- **Job:** gives the hand a soft, secure hold on one steel handle of a hand-held cable cutter.
- **Tang it covers:** 13 mm wide, 5 mm thick, long edges rounded to 1.5 mm, end nearly semicircular. The shank is clear for 120 mm.
- **Datum:** the tang's end, measured back along its centre line.
- **Tang's curve:** straight to 18 mm, R110 to 36 mm (centre on the outer side), straight to 41 mm, then R220 to 117 mm (centre on the inner side).
- **Holes in the tang:** three, 2.5 mm, through the thickness on the centre line at 20, 32 and 44 mm.
- **Room:** the tang's inner edge comes within 9.3 mm of the closed tool's centre plane, and the grip must stay 6 mm from that plane. Beyond the tang's end, 30 mm is free.
- **Load:** 500 N squeeze from a hand up to 90 mm wide, which also pulls along the handle.
- **Surroundings:** damp, oil, work gloves.
- **Heat:** the hardened tang must stay below 190 °C.
- **Quantity:** 40,000 a year.

The hand pulls as well as squeezes, so the grip must not creep along the tang. I mould soft PVC, about 80 Shore A, directly over the degreased and primed steel. It flows through the three holes and keys itself there, so the hold does not rest on the bond alone. PVC stands oil better than natural rubber and can be moulded below 190 °C.

The grip runs 96 mm back from the tang's end, enough for a 90 mm hand. The squeeze bears on the grip's narrow edge, about 8 mm across. Spread over that and a 90 mm hand, 500 N is 0.7 MPa, a small part of the 10 MPa or so at which such PVC tears, so a thin skin will do. The wall grows from 1.2 mm at the collar to 1.7 mm at the end, well inside the 3.3 mm that the centre plane allows. The outer corners are rounded to 1.5 mm plus the wall, which keeps the skin even round the tang's edges.

The collar is square with a 0.5 mm rounded rim. The far end is round in plan and carries a small nub.

The part in FreeCAD (millimetres):

```python
"""Grip.

The origin is the lever's pivot, not the tang's end, which lies at x = 160, y = -17.
The tool's centre plane is y = 0, and z = 0 is the middle of the tang's thickness.
Distances along the centre line run from its front end, 138.6 mm from the tang's end.
"""

from math import radians, sin, tan
import FreeCAD as App
import Part
from FreeCAD import Vector

THICK = 5
STOCK = 0.5  # forging allowance elsewhere on the lever; here it only places the parting plane
PARTING_Z = (THICK / 2 - STOCK) / 2  # the forged lever's parting plane, from which the tang is drafted
DRAFT = 5  # both ways from the parting
RIM_R = 1.5
SHANK_W = 13
TANG_END = 160  # inside the grip
HANDLE = [(22.5, -8, 50), (81, -21.5, 220), (133, -15.5, 110), (TANG_END, -17, 6)]
SHANK = [(x, y + side * SHANK_W / 2, r) for side, line in ((1, HANDLE), (-1, HANDLE[::-1])) for x, y, r in line]
GRIP_FROM = 43  # along the handle's centre line
COLLAR_WALL, COLLAR_R = 1.2, 0.5
END_WALL = 1.7
NUB_R, NUB_H = 3, 1.4
KEY_D, KEYS_AT = 2.5, (95, 107, 119)  # holes along the tang's centre line, through which the grip is keyed


def rounded(corners, z=0):
    """Straight lines through the corners (x, y, radius), each rounded to its radius."""
    edges = []
    last = Vector(corners[0][0], corners[0][1], z)
    for before, (x, y, r), after in zip(corners, corners[1:], corners[2:]):
        corner = Vector(x, y, z)
        back = (Vector(before[0], before[1], z) - corner).normalize()
        ahead = (Vector(after[0], after[1], z) - corner).normalize()
        half = back.getAngle(ahead) / 2
        start = corner + back * (r / tan(half))
        middle = corner + (back + ahead).normalize() * (r / sin(half) - r)
        end = corner + ahead * (r / tan(half))
        edges.append(Part.LineSegment(last, start).toShape())
        edges.append(Part.Arc(start, middle, end).toShape())
        last = end
    edges.append(Part.LineSegment(last, Vector(corners[-1][0], corners[-1][1], z)).toShape())
    return edges


def closed(corners, z=0):
    """The rounded line, closed by a straight one between its sharp ends."""
    first, last = corners[0], corners[-1]
    closing = Part.LineSegment(Vector(last[0], last[1], z), Vector(first[0], first[1], z)).toShape()
    return Part.Wire(rounded(corners, z) + [closing])


SPINE = rounded(HANDLE)


def on_handle(distance):
    """The point that lies this far along the handle's centre line, and the line's direction there."""
    for edge in SPINE:
        if distance <= edge.Length:
            break
        distance -= edge.Length
    at = edge.getParameterByLength(distance)
    return edge.valueAt(at), edge.tangentAt(at)


def shank_outline(z):
    """The shank's outline at this height, drawn in by the draft."""
    inset = abs(z - PARTING_Z) * tan(radians(DRAFT))
    corners = []
    for before, (x, y, r), after in zip(SHANK[-1:] + SHANK[:-1], SHANK, SHANK[1:] + SHANK[:1]):
        corner = Vector(x, y, 0)
        come = (corner - Vector(before[0], before[1], 0)).normalize()
        go = (Vector(after[0], after[1], 0) - corner).normalize()
        # the outline runs clockwise, so its inside is on the right
        in_1, in_2 = Vector(come.y, -come.x, 0), Vector(go.y, -go.x, 0)
        corner = corner + (in_1 + in_2) * (inset / (1 + in_1.dot(in_2)))
        hollow = come.cross(go).z > 0
        corners.append((corner.x, corner.y, r + inset if hollow else r - inset))
    return closed(corners, z)


def make_tang():
    """The lever's shank inside the grip: drafted and rounded, with its key holes."""
    tang = Part.makeLoft([shank_outline(z) for z in (-THICK / 2, PARTING_Z, THICK / 2)], True, True)
    rims = [
        edge
        for edge in tang.Edges
        if abs(edge.CenterOfMass.z) > THICK / 2 - 1e-4
        and edge.CenterOfMass.x > HANDLE[0][0] + 1  # all but the front end
    ]
    tang = tang.makeFillet(RIM_R, rims)
    for at in KEYS_AT:
        point, _ = on_handle(at)
        tang = tang.cut(Part.makeCylinder(KEY_D / 2, 2 * THICK, point - Vector(0, 0, THICK)))
    return tang


def grip_outside(steps=24):
    """The grip's skin follows the tang and thickens from the collar to the end."""
    run = sum(edge.Length for edge in SPINE) - SHANK_W / 2 - GRIP_FROM
    x, y = THICK / 2 - RIM_R, SHANK_W / 2 - RIM_R
    core = Part.makePolygon([Vector(-x, -y, 0), Vector(x, -y, 0), Vector(x, y, 0), Vector(-x, y, 0), Vector(-x, -y, 0)])
    up = Vector(0, 0, 1)
    sections = []
    for k in range(steps + 1):
        wall = END_WALL - (END_WALL - COLLAR_WALL) * (1 - k / steps) ** 3
        point, along = on_handle(GRIP_FROM + run * k / steps)
        across = App.Placement(point, App.Rotation(up, along.cross(up), along, "ZXY"))
        section = core.makeOffset2D(RIM_R + wall)
        section.Placement = across
        sections.append(section)
    skin = Part.makeLoft(sections, True)

    x, y, r = THICK / 2 + END_WALL, SHANK_W / 2 + END_WALL, RIM_R + END_WALL
    profile = Part.Face(closed([(-x, 0, 0), (-x, y, r), (x, y, r), (x, 0, 0)]))
    round_end = profile.revolve(Vector(0, 0, 0), Vector(1, 0, 0), 180)
    round_end.Placement = across
    end_nub = Part.makeSphere(NUB_R, point + along * (y + NUB_H - NUB_R), along)
    grip = skin.fuse(round_end).fuse(end_nub).removeSplitter()
    front = min(grip.Faces, key=lambda face: face.CenterOfMass.x)
    return grip.makeFillet(COLLAR_R, front.Edges)


result = grip_outside().cut(make_tang())
Part.show(result)
```
